Someone will trip over a cable or lift the cabinet by it, and that pull must not reach the terminals. We need a piece on the cabinet floor to which the fitter ties each of three incoming cables, using ordinary cable ties up to 7.6 mm wide.

The cables come up through membrane grommets in a row of M25 gland holes at 48 mm pitch; a fitter may put glands there instead. With the middle hole as datum, the gland nuts reach 16.5 mm toward the back, and the cabinet's back wall is 39 mm behind the row. The floor is 0.91 mm steel and is painted after the body has been welded. A mounting plate slides in from the front later, with its lower edge 29 mm above the floor, and must pass over this piece.

Allow for the whole cabinet hanging on one cable: it weighs 4.5 kg, taken as 6 kg for a margin, which makes 59 N, straight down. Dry indoor use. Yearly need: 3,000.

All three cables sit in one row, so a single angle behind them serves them all. It is 128 mm long, laser cut from 0.91 mm DC01 and bent once, then spot welded to the floor and painted with the body. That needs no screws and no press tool.

The upright stands 17 mm behind the holes' centres, 0.5 mm clear of gland nuts. Its 14 mm foot points to the back, so the floor round the nuts stays free. At 26 mm high it passes 3 mm under the mounting plate's edge.

Each cable has two upright slots, 16 mm apart and centred on its hole. The tie goes in through one, behind the 13 mm of steel between them, and out through the other. A slot is 11 mm high and 3 mm wide, so a 7.6 mm tie passes flat. When a cable is pulled down, its tie bears on the lower ends of the slots and cannot slide off the steel.

The part in build123d (millimetres):

```python
"""Cable anchor. An angle behind the entries, with two slots for each cable's tie.

The origin is on the floor at the upright's front face, 17 mm behind the middle hole's centre; y points to the back and z up.
"""

from build123d import *

SHEET = 0.91
HALF = SHEET / 2
ENTRY_XS = (-48, 0, 48)
ANCHOR_L = 128
ANCHOR_H = 26
ANCHOR_FOOT = 14
CUT = Mode.SUBTRACT


def folded(points, t, z0, z1, plane=Plane.XY):
    """Sheet folded along its middle line, from z0 to z1."""
    with BuildSketch(plane.offset(z0)) as section:
        with BuildLine():
            FilletPolyline(*points, radius=1.5 * t)
        trace(line_width=t)
    extrude(section.sketch, z1 - z0, dir=plane.z_dir)


with BuildPart() as part:
    folded([(ANCHOR_FOOT, HALF), (HALF, HALF), (HALF, ANCHOR_H)], SHEET, -ANCHOR_L / 2, ANCHOR_L / 2, Plane.YZ)
    with BuildSketch(Plane.XZ), Locations(*[(x + s * 8, ANCHOR_H - 9) for x in ENTRY_XS for s in (-1, 1)]):
        SlotOverall(11, 3, rotation=90)
    extrude(amount=-SHEET, mode=CUT)

result = part.part
```
